- Job: a foot on the landing skid of a spraying drone, which keeps the metal tube off stones and concrete.
- Neighbour: an aluminium skid tube, 24 mm outside. Its axis is to run 15 mm above flat ground.
- Place: the tube is straight for 366 mm to each side of its middle, and the feet are centred 300 mm from that middle. Beyond the straight run the tube bends at a radius of 72 mm; its far ends are open when the feet are fitted.
- Load: 176 N a foot with the full aircraft standing, and 351 N when it touches down on two feet.
- It must stay in place without marking or drilling the tube.
- Environment: 0 to 45 °C, sun, mud, pesticide and daily washing.
- Number: 80,000 a year.

A plain rubber sleeve does the job on flat concrete, where it holds the tube 15 − 12 = 3 mm clear. Two feet alone don't keep the tube off every stone: feet 90 mm long would leave 510 mm bare between them, and 21 mm and the bend beyond each, where a stone more than 3 mm high meets metal. So like sleeves cover the tube in an unbroken row. I make them 120 mm long, as five lengths then fit the 600 mm from one foot's centre to the other's. Six sleeves, the two feet among them, cover 360 mm to each side of the middle. One more at each end covers the last 6 mm of straight tube and 114 mm of the bend, about 91° of it, and bare metal begins only some 80 mm above the ground.

I ask the landing gear's designer to put these eight sleeves on each skid, in place of two. That makes 320,000 sleeves a year for the 80,000 feet. A sleeve weighs about 42 g, and a skid's eight 8 × 42 = 336 g. The axis height of 15 mm asks for 30 mm outside. I make the wall 3.5 mm, which leaves a bore of 23 mm. On the 24 mm tube the bore stretches by about 4%, and that grip holds the sleeve with no glue or screw.

EPDM stands sun, water and washing, and is soft enough to be pushed from the tube's open end round the bends. Its weak spot is the oily solvent in some pesticide concentrates, which swells it and loosens its grip: a spill must be washed off at once, and a swollen sleeve changed. The sleeve has the same section all along, so it is sawn from extruded tube and needs no mould.

At 120 mm long each foot covers the tube from 240 to 360 mm from the middle, and ends 6 mm short of the bend, where the next sleeve begins. Four sleeves go on from each end of the tube, and each is pushed up against the one before. It has no right or wrong way round, and a worn one can be slit off. The new one comes from the tube's open end, so the sleeves on that side of it must come off first.

CAD program (build123d, mm):

```python
"""Skid pad. z runs along its axis, and z = 0 is its own middle, 300 mm from the skid tube's."""

import math
from build123d import *

SKID_PAD_D = 30
SKID_PAD_WALL = 3.5
SKID_PAD_L = 120  # a fifth of the 600 between the feet's centres, so that like sleeves fill the gap


def outline(corners, inset=0.0, z=0.0):
    """A face through corners (x, y, radius), anticlockwise, with every side moved inward by inset."""
    points = [Vector(x, y, z) for x, y, _ in corners]
    arcs = []
    for k, point in enumerate(points):
        before, after = (point - points[k - 1]).normalized(), (points[(k + 1) % len(points)] - point).normalized()
        turn = math.atan2(before.cross(after).Z, before.dot(after))
        inward = Vector(0, 0, 1).cross(before + after).normalized()
        point += inward * (inset / math.cos(turn / 2))
        radius = corners[k][2] and max(corners[k][2] - math.copysign(1, turn) * inset, 0.5)
        leg = radius * abs(math.tan(turn / 2))
        arcs.append((point - before * leg, point + inward * math.copysign(radius / math.cos(turn / 2) - radius, turn), point + after * leg))
    edges = []
    for k, arc in enumerate(arcs):
        edges.append(Edge.make_line(arcs[k - 1][2], arc[0]))
        if corners[k][2]:
            edges.append(Edge.make_three_point_arc(*arc))
    return Face(Wire(edges))


def turned(profile):
    """A half section (radius, z) or (radius, z, fillet), revolved about z."""
    section = outline([(*corner, 0)[:3] for corner in profile])
    return Solid.revolve(section.moved(Plane.XZ.location), 360, Axis.Z)


def drills(holes):
    """What drill, tap and reamer take away, the drill's point included."""
    tools = []
    for h in holes:
        r, depth = h.get("ream", h["d"]) / 2, h["depth"]
        mouth = [(h["tap"] / 2, 0), (h["tap"] / 2, h["tap_depth"]), (r, h["tap_depth"])] if "tap" in h else [(r, 0)]
        if "countersink" in h:
            mouth = [(h["countersink"] / 2, 0), (r, h["countersink"] / 2 - r)]
        tools.append(turned([(0, 0), *mouth, (r, depth), (0, depth + 0.6 * r)]).moved(Plane(h["at"], z_dir=h["along"]).location))
    return tools


d = SKID_PAD_D
wall = SKID_PAD_WALL
start = -SKID_PAD_L / 2
end = SKID_PAD_L / 2
holes = ()

with BuildPart() as tube:
    with BuildSketch(Plane.XY.offset(start)):
        Circle(d / 2)
        Circle(d / 2 - wall, mode=Mode.SUBTRACT)
    extrude(amount=end - start)
    if holes:
        add(drills(holes), mode=Mode.SUBTRACT)

result = tube.part
```
